- One of two hinged blades on a quadcopter rotor that turns anticlockwise, seen from above. Together they lift 0.4 N in hover and 0.8 N at 12,000 rpm.
- Datum: rotor axis, at the face that the blade sits on.
- It swings on a fixed post, 3 mm across and 2.8 mm high, 4.5 mm from the axis. The second blade's post is opposite, 9 mm away.
- A screw with a 4 mm washer head, 1.1 mm thick, bottoms on the post. The blade must stay free under it, so that rotation throws it straight and a collision folds it back.
- The motor's ring, 20.6 mm across, lies 1.2 mm below the datum. The craft's body comes within 62 mm of the axis.
- Motor torque: 5 mN m hovering, 9 at most.
- Blades are also sold as spares. The craft alone take 400,000 a year of this hand.

Polypropylene bends in a collision where a stiffer plastic would chip, and it moulds cheaply in thin sections. The tip reaches 57.5 mm from the axis, as large as I dare with the body at 62 mm.

The blade is widest, 15.6 mm in plan, 23 mm from its hinge. Its pitch rises to 22° near the root and falls to 10° at the tip, where the air meets it faster. Thickness falls from 2.2 to 0.9 mm, and the edges keep 0.5 mm so that they fill.

The hub is 6.8 mm across, which leaves 2.2 mm to its mate. Its 3.2 mm bore runs on the post, and a ledge 0.2 mm below the screw head keeps it free.

At 12,000 rpm a 0.6 g blade, its mass centre 27 mm out, pulls about 26 N. Over 3 x 2.6 mm of post that is 3.3 MPa, which PP bears easily.

Without a mark the blade wouldn't show its hand, yet a clockwise spare fits the same post, where it would push down and could tip the craft over at take-off. So this blade has a raised A on its upper face, 3 mm high, 15 mm from the hinge. It rises 0.2 mm, straight up as the mould opens, so that the sloping face makes no undercut. I ask the clockwise blade's designer for a C of the same size and place. The craft must show where each letter belongs, so I ask the designer of the arms' yokes for the same letters in their tops, 3 mm high and sunk 0.2 mm: A at front right and rear left, C at front left and rear right.

The part in CadQuery (millimetres):

```python
"""Anticlockwise blade."""

import math
import cadquery as cq

RUN = 0.2
POST = 3
BLADE_SEAT = 6.6
POST_TOP = 9.4
BLADE_HUB, BLADE_TOP, BLADE_Z, BLADE_LAND, BLADE_WELL = 6.8, 11, 8.6, 0.5, 4.4
MARK_X, MARK_RISE = 15, 0.2  # the raised letter: its middle from the hinge, and its rise as the mould opens
BLADE = [(2.4, 2.1, -2.1, 8, 2.2), (5, 3.3, -3.1, 17, 1.9), (9, 5.3, -5.1, 22, 1.5), (15, 6.7, -7.4, 21, 1.3), (23, 7, -8.6, 18, 1.2),
         (32, 6.4, -8.1, 15, 1.1), (42, 5.4, -6.2, 12, 1.05), (50, 4.4, -4.3, 10, 1), (53, 3.5, -3, 10, 0.9)]  # x, leading and trailing edge, pitch, thickness


def tan(degrees):
    return math.tan(math.radians(degrees))


def blade_line(row, share):
    """A point (y, z) of a section's middle line, from the trailing edge (0) to the leading edge (1)."""
    _, lead, trail, pitch, _ = row
    y = trail + (lead - trail) * share
    return y, BLADE_Z + y * tan(pitch) + 0.16 * (lead - trail - 4.2) * share * (1 - share)


def blade():
    """About its hinge, for a rotor that turns anticlockwise. The rotor axis is at x = -4.5, and the face that the blade sits on at z = 6.6."""
    sections, land = [], BLADE_LAND / 2
    for row in BLADE:
        (ty, tz), (my, mz), (ly, lz), half = blade_line(row, 0), blade_line(row, 0.55), blade_line(row, 1), row[4] / 2
        sections.append(
            cq.Workplane("YZ", origin=(row[0], 0, 0))
            .moveTo(ty, tz + land)
            .threePointArc((my, mz + half), (ly, lz + land))
            .lineTo(ly, lz - land)
            .threePointArc((my, mz - half), (ty, tz - land))
            .close()
            .val()
        )
    seat = cq.Workplane("XY", origin=(0, 0, BLADE_SEAT))
    hub = seat.circle(BLADE_HUB / 2).extrude(BLADE_TOP - BLADE_SEAT).faces(">Z").edges().chamfer(0.3)
    bore = seat.circle((POST + RUN) / 2).extrude(BLADE_TOP - BLADE_SEAT)
    well = cq.Workplane("XY", origin=(0, 0, POST_TOP - RUN)).circle(BLADE_WELL / 2).extrude(BLADE_TOP - POST_TOP + RUN)
    return hub.union(cq.Workplane(obj=cq.Solid.makeLoft(sections))).cut(bore).cut(well)


def make_anticlockwise_blade():
    """The blade with its A, which is kept out of blade() because a mirrored A would still read as A."""
    body = blade()
    letter = (
        cq.Workplane("XY", origin=(MARK_X, 0, BLADE_SEAT))  # 3 mm high, with its top toward the blade's tip
        .polyline([(-1.5, -1.4), (1.5, -0.3), (1.5, 0.3), (-1.5, 1.4), (-1.5, 0.85), (-0.7, 0.55), (-0.7, -0.55), (-1.5, -0.85)])
        .close()
        .polyline([(-0.2, -0.37), (0.8, 0), (-0.2, 0.37)])
        .close()
        .extrude(BLADE_TOP - BLADE_SEAT)
        .intersect(body.translate((0, 0, MARK_RISE)))  # the letter's top follows the blade's upper face
    )
    return letter.union(body)


result = make_anticlockwise_blade()
```
